- Holds the robot controller on the side of a travelling welding column.
- Datum: the middle of the controller's underside. The cabinet is 570 mm deep, away from the column, and 600 mm wide; its door, 25 mm thick, stands in front of that and ends 2 mm above the underside. It weighs about 125 kg.
- The controller has four M10 threads in its underside, at ±230 mm in depth and ±260 mm in width.
- Two upright brackets, each 12 mm thick, carry the shelf from below. They stand at ±200 mm in width and run out from the column.
- The column's face is 347.5 mm from the datum. Cables run down it and need 50 mm.
- The column starts and stops several times a minute, in welding dust.
- 12 a year.

The controller's bolts sit 54 mm outside the bracket faces, so the plate must carry the load past its supports. Half of 125 kg there gives 613 N × 54 mm = 33 N m. In a 4 mm plate 585 mm long that is 21 MPa, before the lips help.

The shelf is therefore one piece of 4 mm S235, laser-cut, with both sides bent down 58 mm. The lips stiffen the free edges and leave the top flat for the cabinet.

At 660 by 585 mm it shows 30 mm at each side of the cabinet and 7.5 mm at front and back. Only the door stands out, 17.5 mm past the front edge, and it swings 2 mm above the plate. The shelf ends 55 mm short of the column, which keeps the cable way open. The four 11 mm holes lie well clear of brackets and lips, so the screws go in from below with a normal key. The brackets are welded to the underside.

CAD program (build123d, mm):

```python
"""Shelf. The origin is the brief's datum; x runs along the width, y up, and z along the depth toward the column."""

import math
from collections import namedtuple
from build123d import *

TAP_DRILL = {3: 2.5, 4: 3.3, 5: 4.2, 6: 5, 8: 6.8, 10: 8.5, 12: 10.2, 14: 13, 16: 14, 20: 17.5, 24: 21}
CLEARANCE = {3: 3.4, 4: 4.5, 5: 5.5, 6: 6.6, 8: 9, 10: 11, 12: 13.5, 16: 17.5, 20: 22, 24: 25}
COUNTERBORE = {4: 8, 5: 10, 6: 11, 8: 15, 10: 20, 12: 20, 16: 26}
SHELF_L = 585
SHELF_W = 660
SHELF_LIP = 58
SHELF_T = 4
Y = Vector(0, 1, 0)
Z = Vector(0, 0, 1)
ON_FLOOR = (Align.CENTER, Align.CENTER, Align.MIN)
CUT = Mode.SUBTRACT


def point(place, *at):
    return (place * Pos(Vector(*at))).position


def heading(place, way=Z):
    return point(place, way) - place.position


def grid(xs, ys, z=0):
    return [Vector(x, y, z) for x in xs for y in ys]


def either(half, middle=0):
    return middle - half, middle + half


def outline(corners):
    """A face through corners (x, y) or (x, y, radius)."""
    spots, runs = [Vector(c[0], c[1]) for c in corners], []
    for k, corner in enumerate(corners):
        at, radius = spots[k], corner[2] if len(corner) > 2 else 0
        back, on = (spots[k - 1] - at).normalized(), (spots[(k + 1) % len(spots)] - at).normalized()
        half = math.radians(back.get_angle(on)) / 2
        reach = radius / math.tan(half)
        runs.append([at + back * reach, at + (back + on).normalized() * (radius / math.sin(half) - radius), at + on * reach] if radius else [at])
    return closed(runs)


def closed(runs):
    """A face from single points and three-point arcs, joined by straight lines."""
    edges = []
    for run, following in zip(runs, runs[1:] + runs[:1]):
        edges += [Edge.make_three_point_arc(*run)] if len(run) == 3 else []
        edges += [Edge.make_line(run[-1], following[0])] if (run[-1] - following[0]).length > 1e-6 else []
    face = Face(Wire(edges))
    return face if face.normal_at().Z > 0 else -face


def beside(path, distance):
    """The corners of a line that runs this far to the left of a path."""
    spots = [Vector(*p) for p in path]
    normals = [Z.cross(b - a).normalized() for a, b in zip(spots, spots[1:])]
    return [tuple(at + (m + n) * (distance / (1 + m.dot(n))))[:2] for at, m, n in zip(spots, normals[:1] + normals, normals + normals[-1:])]


def bend_radius(thickness):
    return 1.5 * thickness


def folded(path, thickness, radii=None):
    """The section of a bent sheet that lies to the left of a path."""
    spots, radii = [Vector(*p) for p in path], radii or [bend_radius(thickness)] * (len(path) - 2)
    left = [(b - a).cross(c - b).Z > 0 for a, b, c in zip(spots, spots[1:], spots[2:])]
    near = [0, *(inner + thickness * turn for inner, turn in zip(radii, left)), 0]
    far = [0, *(inner + thickness * (not turn) for inner, turn in zip(radii, left)), 0]
    return outline([(*p, r) for p, r in zip(path, near)] + [(*p, r) for p, r in zip(beside(path, thickness), far)][::-1])


def slab(face, z0, z1, at=Location(), mode=Mode.ADD):
    extrude(at * Pos(0, 0, z0) * face, amount=z1 - z0, dir=heading(at), mode=mode)


class Holes(namedtuple("Holes", "points d depth way thread screw sink reamed sink_d", defaults=(-Z, 0, 0, 0, False, 0))):
    """Like holes: their mouths, drill, depth and direction; the depth of a thread or counterbore, and the screw that it is for."""

    def at(self, place):
        return self._replace(points=[point(place, p) for p in self.points], way=heading(place, self.way))


def clear(points, screw, depth, way=-Z, sink=0, sink_d=0):
    return Holes(points, CLEARANCE[screw], depth, way, screw=screw, sink=sink, sink_d=sink_d or COUNTERBORE.get(screw))


def tapped(points, screw, depth, way=-Z):
    return Holes(points, TAP_DRILL[screw], depth, way, depth, screw)


def drill(*patterns):
    for holes in patterns:
        cuts = [(holes.d, holes.depth)] * (holes.depth > holes.thread) + [(holes.screw, holes.thread), (holes.sink_d, holes.sink)]
        with Locations(*[Plane(p, z_dir=holes.way) for p in holes.points]):
            for d, depth in cuts:
                if depth:
                    Cylinder(d / 2, depth, align=ON_FLOOR, mode=CUT)


def bent_sheet(path, thickness, width, *patterns):
    with BuildPart() as piece:
        slab(folded(path, thickness), *either(width / 2))
        drill(*patterns)
    return piece.part


SHELF_PATH = [(SHELF_W / 2, -SHELF_LIP), (SHELF_W / 2, 0), (-SHELF_W / 2, 0), (-SHELF_W / 2, -SHELF_LIP)]
CONTROLLER_THREADS = tapped(grid(either(230), either(260)), 10, 20, Z)
SHELF_HOLES = clear([Vector(p.Y, -SHELF_T, p.X) for p in CONTROLLER_THREADS.points], 10, SHELF_T, Y)

result = bent_sheet(SHELF_PATH, SHELF_T, SHELF_L, SHELF_HOLES)
```
